Job: hold two live copper charging bars off a painted steel door, on a 24 V truck that docks against spring contacts. Zero is the middle of the pattern, u along the door, v vertical.

The bars are 120 x 28 mm with 6 mm corners, lie along u on the outside and are centred at v = ±22. Each is held by two copper posts at u = ±35, one of which feeds it. A post has a neck 15.7 mm across and 10 mm long, which must reach the bar's back, and a 22 mm shoulder behind it, which stands in a 32 mm hole in the door. A screw through each post clamps it to the bar, with the cable's lug behind the feeding one; that joint must stay tight for years. The door has M6 threads at u = ±72, v = ±38, for screws with 18 mm washers. Dry indoor air, 200 a year.

The part must insulate, take the push of the station's contacts and stay out of the electrical joint. Acetal sheet does all three; it is laser-cut, with the fine holes drilled in a jig.

Thickness is 9.7 ± 0.1 mm, milled from 10 mm sheet. Plain sheet, nominally as thick as the post's neck is long, would be too thick: what is sold as 10 mm often runs a few tenths over; the neck then stops short of the bar, the screw clamps plastic, and its creep loosens the joint. At 9.7 mm the neck stands 0.2 to 0.4 mm proud, the screw clamps copper on copper, and creep in the plastic can't loosen it. The bar and its posts have that much play in the block, which the push of the station's contacts takes up. Four 16 mm holes give the necks 0.15 mm all round and keep the 22 mm shoulders behind the block, central in the door's 32 mm holes with 5 mm of air.

The outline is 172 x 104 mm with 12 mm corners. It covers the door's holes and reaches 16 mm past the bars above and below. The fixing screws are at the door's potential, so they sit beyond the bars' ends: almost 5 mm remains between a washer and the nearest bar. The washers still lie 5 mm inside the edge.

The part in FreeCAD (millimetres):

```python
"""Contact block."""

import FreeCAD as App
import Part
from FreeCAD import Vector


def grid(xs, ys):
    return [(x, y) for x in xs for y in ys]


CHARGER_BARS = (-22, 22)
CHARGER_STUDS = (-35, 35)
CHARGER_SCREWS = grid((-72, 72), (-38, 38))
CONTACT_T = 10  # the length of a post's neck
NECK_PROUD = 0.3  # the block is this much thinner, so that the screw clamps copper on copper
CONTACT_NECK = 16
CONTACT_POSTS = grid(CHARGER_STUDS, CHARGER_BARS)
CLEAR = {3: 3.4, 4: 4.5, 5: 5.5, 6: 6.6, 8: 9, 10: 11, 12: 13.5, 16: 17.5}


def holes(d, points, depth):
    return [Part.makeCylinder(d / 2, depth + 2, Vector(x, y, -1)) for x, y in points]


def make_contact_block():
    t = CONTACT_T - NECK_PROUD  # milled to 9.7 ± 0.1
    block = Part.makeBox(172, 104, t, Vector(-86, -52, 0))
    corners = [
        e
        for e in block.Edges
        if abs(e.CenterOfMass.z - t / 2) < 0.01 and abs(e.Length - t) < 0.01
    ]
    block = block.makeFillet(12, corners)
    return block.cut(
        holes(CONTACT_NECK, CONTACT_POSTS, t) + holes(CLEAR[6], CHARGER_SCREWS, t)
    )


result = make_contact_block()
Part.show(result)
```
